- One side of the box at the root of a rover's front wheel arm.
- Datum: the hinge axis; u runs forward along the arm's slide, w square to it and upward.
- A hinge sleeve of 32 mm outside diameter at (0, 0).
- Two 6 mm guide plates cross the box, centred at u = 25 and 77. Each has a tab 14 high at w = 0 that reaches 3 into this piece.
- A damper bridge rests on top at w = 44, from u = 53 to 80.
- The rim of a wheel, 72 wide, rises between the two cheeks, whose inner faces are 76 apart.
- Load: a blow on the wheels sends up to 4.8 kN rearward into the front guide plate, half to each cheek.
- Wet soil and stones.
- Four per rover, so 80 a year.

The wheel leaves only 2 mm beside each inner face, so nothing may stand inward. A flat, laser-cut plate of 4 mm S235 suits that, and the same piece serves left and right.

Slots of 6.3 × 14.3 mm take the guide plates' tabs. They set the plates' spacing, which the sliding tubes depend on. With 2.4 kN on a tab face of 14 × 3 mm the pressure is 57 MPa, before the weld carries anything.

The upper edge is straight at w = 44 from above the hinge to the front, so the damper bridge lies flat on it and is welded along it. The plate runs to u = 86, which is 6 mm past the front guide plate and leaves a ledge for the weld. Round the 32.3 mm sleeve hole the edge comes in to about 4 mm.

CAD program (OpenSCAD, mm):

```openscad
// Root cheek.

$fn = 96;

PLATE = 4;
TAB = 14;
TAB_PLAY = 0.3;
BOSS_D = 32;
ROOT_GUIDE = 22;
ROOT_FRONT = 80;
ROOT_HEIGHT = 44;
GUIDE_PLATE = 6;  // a blow on the front wheels comes through the tension nut onto the front one

ROOT_PLATES = [ROOT_GUIDE + GUIDE_PLATE / 2, ROOT_FRONT - GUIDE_PLATE / 2];

corner = ROOT_FRONT + 1;
top = ROOT_HEIGHT - 5;

// The outline that wraps circles [x, y, r].
module wrapped(circles) {
    hull()
        for (c = circles)
            translate([c[0], c[1]])
                circle(c[2]);
}

// A flat piece about its middle plane.
linear_extrude(height = PLATE, center = true)
    difference() {
        wrapped([
            [0, 0, 20],
            [58, 12 - ROOT_HEIGHT, 12],
            [corner, -top, 5],
            [corner, top, 5],
            [0, ROOT_HEIGHT - 18, 18]
        ]);

        circle(d = BOSS_D + TAB_PLAY);

        // slots take the tabs of webs
        for (u = ROOT_PLATES)
            translate([u, 0])
                square([GUIDE_PLATE + TAB_PLAY, TAB + TAB_PLAY], center = true);
    }
```
